Each arm of a drone has a hatch underneath for its motor's speed controller. We need the piece that holds the controller in the hatch and finishes the opening. Datum: x from the aircraft's centre, z from the arm's axis.

- Arm: a flat underside that rises from z = -26 at x = 185 to z = -22 at x = 424, half-width 14 to 16 mm. Its sides slope up to y = ±32 near z = -4; corners have a 6 mm radius.
- Hatch: 88 x 36 mm, centred at x = 367.5.
- Arm's screw points, from below: 2.9 mm tapping screws at x = 317 and 418.
- Controller: 69 x 35 mm, 48 g, centred in the hatch, finned face down at z = -25.5. Its ears' undersides lie at z = -17.5, with holes for 2.2 mm screws 39.5 mm either side of the centre.
- The fins must stand in the rotor's downwash.
- The controller goes in from above, before the frame is fitted.
- Outdoor use; 400 a year.

The frame has to follow a tapering, faceted arm, and it carries only 48 g. Sintered PA12 makes that shape without a tool, so I choose it at 400 a year.

A 1.6 mm skin wraps the arm's underside from x = 311 to 423 and reaches up the sides to z = -11 at most. Its window is 69.6 x 35.6 mm, 0.3 mm clear of the controller all round. Because the arm tapers, the skin's lower face lies at about z = -25.1 at the window's inner end and -24.0 at its outer end. The fins therefore stand 0.4 to 1.5 mm proud of it there, in the moving air. Along the window's sides the skin has already turned up round the arm's corners, and they stand about 2.6 to 3.2 mm proud.

Two 7 mm posts rise through the hatch to the controller's ears, with 1.7 mm pilot holes for its screws. A 9 mm wide bar joins each post to the nearby arm screw, so the controller's weight goes straight to the arm. With two screws out, frame and controller come down together.

The model, in CadQuery:

```python
"""Controller frame."""

import math
import cadquery as cq


def turned_by(angle, x, y):
    c, s = math.cos(math.radians(angle)), math.sin(math.radians(angle))
    return (x * c - y * s, x * s + y * c)


CLEAR = {2: 2.2, 2.2: 2.5, 2.5: 2.8, 2.9: 3.3, 3: 3.4, 4: 4.5}
PILOT = {2.2: 1.7, 2.9: 2.3}  # for thread-forming screws
ARM_HALF = 32
ARM_FLANK = [(ARM_HALF - 0.15, -4), (ARM_HALF, 0), (ARM_HALF - 0.2, 6)]  # widest at z = 0, where the arm's two moulded halves meet; draft above and below
ARM_ROWS = [(185, [(14, -26), *ARM_FLANK, (13, 28)]), (424, [(16, -22), *ARM_FLANK, (13, 25.5)])]  # corners of one side, from below
ARM_EDGE_R = 6
ESC_X, ESC_SIZE, ESC_Z, ESC_EAR, ESC_EAR_Z = 367.5, (69, 35, 18), -25.5, 39.5, -17.5
FRAME_SCREWS, FRAME_T, FRAME_TOP = (317, 418), 1.6, -11
FRAME_SIDE = [(311, -30), (311, -17), (319, FRAME_TOP), (400, FRAME_TOP), (423, -22), (423, -30)]


def faceted(side):
    """One side's rounded corners, as (y, z, radius, first angle, last angle), from its sharp ones."""
    line, arcs = [(0, side[0][1]), *side, (0, side[-1][1])], []
    for before, here, after in zip(line, line[1:], line[2:]):
        first, last = (math.degrees(math.atan2(b[1] - a[1], b[0] - a[0])) - 90 for a, b in ((before, here), (here, after)))
        inward = turned_by((first + last) / 2, -ARM_EDGE_R / math.cos(math.radians(last - first) / 2), 0)
        arcs.append((here[0] + inward[0], here[1] + inward[1], ARM_EDGE_R, first, last))
    return arcs


def arm_section(x, side, wall=0):
    """The arm's outline at x, wall further in: rounded corners, and flats between them."""
    arcs = side + [(-y, z, r, 180 - last, 180 - first) for y, z, r, first, last in reversed(side)]

    def on(arc, angle):
        dy, dz = turned_by(angle, arc[2] - wall, 0)
        return (arc[0] + dy, arc[1] + dz)

    outline = cq.Workplane("YZ", origin=(x, 0, 0)).moveTo(*on(arcs[0], arcs[0][3]))
    for arc, following in zip(arcs, arcs[1:] + arcs[:1]):
        first, last = arc[3:]
        outline = (
            outline
            .threePointArc(on(arc, (first + last) / 2), on(arc, last))
            .lineTo(*on(following, following[3]))
        )
    return outline.close().val()


def saddle(wall):
    return cq.Solid.makeLoft([arm_section(x, faceted(side), wall) for x, side in ARM_ROWS], True)


ears = [ESC_X - ESC_EAR, ESC_X + ESC_EAR]

frame = (
    cq.Workplane("XZ")
    .polyline(FRAME_SIDE).close()
    .extrude(40, both=True)
    .edges("|Y").filter(lambda e: e.Center().z > -20)
    .fillet(5)
    .intersect(saddle(-FRAME_T))
)

# flat links with round ends
links = (
    cq.Workplane("XY", origin=(0, 0, ESC_Z - 0.5))
    .pushPoints([((screw_x + ear_x) / 2, 0) for screw_x, ear_x in zip(FRAME_SCREWS, ears)])
    .slot2D(ears[0] - FRAME_SCREWS[0] + 9, 9)
    .extrude(7)
)
frame = frame.union(links).cut(saddle(-0.02))

ear_tops = cq.Workplane("XY", origin=(0, 0, ESC_EAR_Z)).pushPoints([(x, 0) for x in ears])
frame = (
    frame
    .union(ear_tops.circle(3.5).extrude(ESC_Z - ESC_EAR_Z))
    .cut(ear_tops.circle(PILOT[2.2] / 2).extrude(-6))
)

esc = cq.Workplane("XY", origin=(ESC_X, 0, -20)).box(ESC_SIZE[0] + 0.6, ESC_SIZE[1] + 0.6, 20)
screws = (
    cq.Workplane("XY", origin=(0, 0, -24))
    .pushPoints([(x, 0) for x in FRAME_SCREWS])
    .circle(CLEAR[2.9] / 2)
    .extrude(6, both=True)
)

result = frame.cut(esc).cut(screws)
```
